A 4.6 kg quadcopter lands on two skids, each carried by two legs, and the legs are its only springs. Measure from the middle of the leg's foot: inboard towards the aircraft's centre line, and up.

- Foot: stands upright in a pocket 5.4 mm (inboard) x 6.75 mm, 11.5 mm deep.
- Top: slides level into a slot 6.65 mm wide, from 141 mm inboard to a stop at 192 mm. The slot's floor is 248.7 mm up and a plate closes it at 256.0 mm.
- An M3 screw comes up through the slot's floor at 186 mm inboard.
- On its way down the leg passes the body's underside, at 244.5 mm, through an opening 9 mm wide, from 106 to 136 mm inboard. The opening breaks out through the body's rounded lower edge and runs up its side to 257.0 mm, so the leg can slide in level from outboard.
- Touchdown at 1 m/s: 110 N upward at the foot, skids free to slide, no permanent set.
- 320 a year, on wet grass and gravel.

As the leg is the spring, its material must store energy without taking a set. 7075-T6 yields at about 500 MPa. A flat leaf cut by laser from 6.35 mm plate needs no bending, and paint protects it.

The moment is greatest at the slot's mouth: 110 N x 141 mm = 15.5 N m. A depth of 7 mm gives 51.9 mm³ there, so 300 MPa, or 315 inside the knee. The moment falls towards the foot, so the leaf tapers to 5 mm, which also fits the pocket.

The curve has two radii. A knee of 32 mm turns the leaf down through the opening. The 288 mm bow alone would need 288 mm inboard to turn from upright to level, and the slot's mouth is only 141 mm from the foot. The bow then brings the foot in upright.

The M3 thread is 6 mm from the inner end, where the moment is small, so the hole doesn't weaken the spring. Small chamfers help it into the slot and the glued pocket.

The part in FreeCAD (millimetres):

```python
"""Leg. A tapered leaf, lying flat on z = 0 with its foot at the origin; on the aircraft +y is up and -x is inboard."""

import math
import FreeCAD as App
import Part
from FreeCAD import Vector

M3 = 3
ARM_Z = 287
CLAMP_H = 15
PLATE_T = 1.52
DECK_Z = ARM_Z - CLAMP_H
LOWER_Z = DECK_Z - PLATE_T
SKID_X = 200
SKID_Z = 7
LEG_T = 6.35
LEG_ROOT = 7
LEG_TIP = 5
LEG_BOW, LEG_SWEEP, LEG_KNEE = 288, 54, 32
LEG_END, LEG_SCREW, LEG_PLAY = 8, 14, 0.3  # its tang in the socket, from the body's centre line
TEE_FLOOR = 7.5
LEG_Z, LEG_FOOT = LOWER_Z - LEG_PLAY - LEG_ROOT / 2, SKID_Z + TEE_FLOOR
CHAMFER = 0.8


def sin(degrees):
    return math.sin(math.radians(degrees))


def cos(degrees):
    return math.cos(math.radians(degrees))


LEG_SHIN = LEG_Z - LEG_FOOT - LEG_BOW * sin(LEG_SWEEP) - LEG_KNEE * (1 - sin(LEG_SWEEP))
LEG_TOP = SKID_X - LEG_END - LEG_BOW * (1 - cos(LEG_SWEEP)) - LEG_KNEE * cos(LEG_SWEEP)


def polar(radius, angle):
    return Vector(radius * cos(angle), radius * sin(angle), 0)


def arc(centre, radius, start, end):
    points = [centre + polar(radius, a) for a in (start, (start + end) / 2, end)]
    return Part.Arc(*points).toShape()


def leg_edge(side):
    """The outer (1) or inner (-1) edge: up from the foot, round the bow and the knee, and level to the tang's tip."""
    radius = LEG_BOW + side * (LEG_TIP - LEG_ROOT * cos(LEG_SWEEP)) / 2 / (1 - cos(LEG_SWEEP))
    knee_radius = LEG_KNEE + side * LEG_ROOT / 2
    x = side * LEG_TIP / 2
    shin = LEG_SHIN + (LEG_BOW + side * LEG_ROOT / 2 - radius) * sin(LEG_SWEEP)
    bow_centre = Vector(x - radius, shin, 0)
    knee_centre = bow_centre + polar(radius - knee_radius, LEG_SWEEP)
    knee_end = knee_centre + Vector(0, knee_radius, 0)
    # both ends stop short, at the corner chamfers
    return [
        Part.LineSegment(Vector(x, CHAMFER, 0), Vector(x, shin, 0)).toShape(),
        arc(bow_centre, radius, 0, LEG_SWEEP),
        arc(knee_centre, knee_radius, LEG_SWEEP, 90),
        Part.LineSegment(knee_end, knee_end - Vector(LEG_TOP - CHAMFER, 0, 0)).toShape(),
    ]


tip, level = LEG_END - SKID_X, LEG_Z - LEG_FOOT
foot_end = Part.makePolygon([
    Vector(-LEG_TIP / 2, CHAMFER, 0),
    Vector(-LEG_TIP / 2 + CHAMFER, 0, 0),
    Vector(LEG_TIP / 2 - CHAMFER, 0, 0),
    Vector(LEG_TIP / 2, CHAMFER, 0),
])
tang_end = Part.makePolygon([
    Vector(tip + CHAMFER, level - LEG_ROOT / 2, 0),
    Vector(tip, level - LEG_ROOT / 2 + CHAMFER, 0),
    Vector(tip, level + LEG_ROOT / 2 - CHAMFER, 0),
    Vector(tip + CHAMFER, level + LEG_ROOT / 2, 0),
])
edges = leg_edge(1) + leg_edge(-1) + foot_end.Edges + tang_end.Edges
outline = Part.Wire(Part.sortEdges(edges)[0])
leg = Part.Face(outline).extrude(Vector(0, 0, LEG_T))

# tapped at the tang's tail, where the moment is least
screw = Part.makeCylinder(
    M3 / 2, LEG_ROOT, Vector(LEG_SCREW - SKID_X, level - LEG_ROOT / 2, LEG_T / 2), Vector(0, 1, 0)
)
leg = leg.cut(screw)

result = leg
Part.show(result)
```
